In a mobile filter, a level of four rails carries a blown-glass receiver between four upright posts. Blown glass varies in height, so the level is slid to suit each receiver and then fixed. This fitting ties two rails to a post at each corner.

- **Post:** polished 32 mm tube without holes or marks for height. It runs on above and below the fitting.
- **Rails:** two 22 mm tubes, square to each other and to the post. Both axes lie in one plane and meet the post's axis. The tube ends are 19 mm from that axis.
- **Adjustment:** slides by hand on the post, and locks at any height with a hand tool.
- **Load:** the level carries up to 450 N, so about 110 N down the post at each corner.
- **Surroundings:** splashes of water, wiping with ethanol.
- **Volume:** 2,000 pieces a year; there is no budget for large press tools.

The fitting has to slide first and hold afterwards, so the post's bore is open at both ends and nothing but friction fixes the height.

Two M5 set screws lock it. Tightened to 1 N m, each presses with about 1 / (0.2 × 0.005) = 1,000 N. Friction of 0.15 at its tip holds 150 N, against the 56 N that is its share. The screws sit 20 mm apart along a hub 40 mm long, so they also steady the fitting against tilting within its play. They point away from both rails, to the outside of the frame.

It is investment cast in 304, which suits the crossing sockets and the ethanol. All three bores have 0.4 mm of play. As cast, the post's bore could stray by some 0.3 mm, down to 32.1 mm, and a tube at the top of its tolerance measures about 32.15 mm and would jam. So this bore is cast 1 mm small and bored out to 32.4 mm. The rail sockets only have to go on once and are left as cast; any that refuse a 22.2 mm plug gauge are reamed. Each rail goes 25 mm deep into a blind socket and is held by one more M5 screw. The socket wall is only 2.8 mm, so a pad thickens it to 4.8 mm for that screw's thread.

The model, in CadQuery:

```python
"""Through corner."""

import cadquery as cq

POST_D, RAIL_D = 32, 22
SOCKET_PLAY = 0.4
HUB_D, HUB_H, BRANCH_D, BRANCH_L = 42, 40, 28, 44
SOCKET_FLOOR = 19
SET_D = 5
SET_L = 5
UP = (0, 0, 1)
DOWN = (0, 0, -1)
RIGHT = (1, 0, 0)
BACK = (0, 1, 0)

BRANCH_SEATS = [(BRANCH_L - 8, 0), (0, BRANCH_L - 8)]
SCREW_SPAN = (-10, 10)

branches = (RIGHT, BACK)

bottom = -HUB_H / 2
planes = [cq.Plane(origin=(0, 0, 0), xDir=DOWN, normal=way) for way in branches]

part = (
    cq.Workplane("XY", origin=(0, 0, bottom))
    .circle(HUB_D / 2)
    .extrude(HUB_H)
    .rotate((0, 0, 0), (0, 0, 1), 150)
)
for plane in planes:
    part = part.union(cq.Workplane(plane).circle(BRANCH_D / 2).extrude(BRANCH_L))
part = part.edges("%BSPLINE").fillet(1)
part = part.faces("%PLANE").edges().fillet(0.8)

# a pad gives each rail screw a diameter of thread
pads = (
    cq.Workplane("XY", origin=(0, 0, RAIL_D / 2))
    .pushPoints(BRANCH_SEATS)
    .circle(SET_D)
    .extrude(SET_L)
)
part = part.union(pads)

post_socket = (
    cq.Workplane("XY", origin=(0, 0, bottom))
    .circle((POST_D + SOCKET_PLAY) / 2)
    .extrude(HUB_H)
)
part = part.cut(post_socket)
for plane in planes:
    rail_socket = (
        cq.Workplane(plane)
        .workplane(offset=SOCKET_FLOOR)
        .circle((RAIL_D + SOCKET_PLAY) / 2)
        .extrude(BRANCH_L)
    )
    part = part.cut(rail_socket)

rail_screws = (
    cq.Workplane("XY", origin=(0, 0, RAIL_D / 2 - 2))
    .pushPoints(BRANCH_SEATS)
    .circle(SET_D / 2)
    .extrude(2 * SET_L)
)
post_screws = (
    cq.Workplane(cq.Plane(origin=(0, 0, 0), xDir=UP, normal=(-1, -1, 0)))
    .workplane(offset=POST_D / 2 - 2)
    .pushPoints([(z, 0) for z in SCREW_SPAN])
    .circle(SET_D / 2)
    .extrude(2 * SET_L)
)

result = part.cut(rail_screws).cut(post_screws)
```
